Two upright posts keep a carrier's lifting deck in line and limit its rise. Datum: top of the steel pad on which the post stands, z = 0, in mm.

- Pad and floor below it: 13 thick together, with a 9 mm hole, reachable from underneath.
- On the deck: a sleeve with a bronze bush, bore 20, 12 long; above that a steel lip, bore 24 and 2 thick; above that a free bore of 36. The rear post's bush differs only in its bore: a slot, 23 along the deck and 20 across, which takes up differences in the posts' spacing.
- Deck down: bush from z 1 to 13. It rises 50, and must be stopped 1 beyond.
- The pad is as welded, so the post may lean up to 1.3 degrees without jamming.
- The post goes in from above, after the deck frame. The deck's cover then lies at z 81 at its lowest.
- Loads: 1.8 kN upward at the stop; 170 N sideways at the bush.
- 240 a year.

Post and stop are one turned piece of C45, a good partner for a bronze bush. The shank is 19.7 in diameter. In a bush only 12 long, that 0.3 of play allows a lean of 1.4 degrees, so a single leaning post needs no machined pad.

The pair can still jam. Along the deck, the rear bush's slot leaves a leaning post 1.5 either way. With the deck raised, 57 mm up, a lean of 1.3 degrees puts one post 1.3 off, which passes; two that lean in opposite directions are 2.6 out, which does not. So the welded pads must be gauged against each other, and one dressed if they differ by more than 1 degree along the deck: that is 1.0 at the bushes, within the slot.

The head, 30 across and 6 thick, passes down the free bore of 36 but not the lip's 24. Its underside is at z 66, exactly where the lip arrives 51 mm up. The top, at 72, stays 9 mm below the cover.

An M8 thread, 22 deep, takes one screw from below. Two 4 mm holes in the head let a pin spanner hold the post meanwhile.

At the stop, 1.8 kN puts 49 N/mm² in the M8 screw. Sideways, 170 N acts 57 mm up with the deck raised: 9.7 N m, or 13 N/mm² in the shank.

The model, in OpenSCAD:

```openscad
// Guide post.

$fn = 96;

STROKE = 50;
OVERRUN = 1;  // the hard stops lie beyond both ends of the stroke
POST_HEAD = [30, 6];
GUIDE_D = 20;
GUIDE_PLAY = 0.3;
GUIDE_SEAT = [28, 12];
GUIDE_LIP = [24, 2];
EASE = 0.5;
TAPPED = 22;  // depth of blind hole
GUIDE_STEP = GUIDE_SEAT[1] + GUIDE_LIP[1];
GUIDE_POST = [GUIDE_D - GUIDE_PLAY, GUIDE_STEP + STROKE + 2 * OVERRUN];  // its head stops the sleeve's lip
SIDES = [-1, 1];
HEIGHT = GUIDE_POST[1] + POST_HEAD[1];
eps = 0.01;


// The half section of the post, with a chamfer on every outer corner.
module half_section() {
    r = GUIDE_POST[0] / 2;
    head_r = POST_HEAD[0] / 2;
    step = GUIDE_POST[1];
    polygon([
        [0, 0],
        [r - EASE, 0],
        [r, EASE],
        [r, step],
        [head_r - EASE, step],
        [head_r, step + EASE],
        [head_r, HEIGHT - EASE],
        [head_r - EASE, HEIGHT],
        [0, HEIGHT]
    ]);
}


difference() {
    rotate_extrude() half_section();

    // M8
    translate([0, 0, -eps])
        cylinder(d = 8, h = TAPPED + eps);

    // for a pin spanner
    for (s = SIDES)
        translate([s * 9, 0, HEIGHT - 4])
            cylinder(d = 4, h = 4 + eps);
}
```
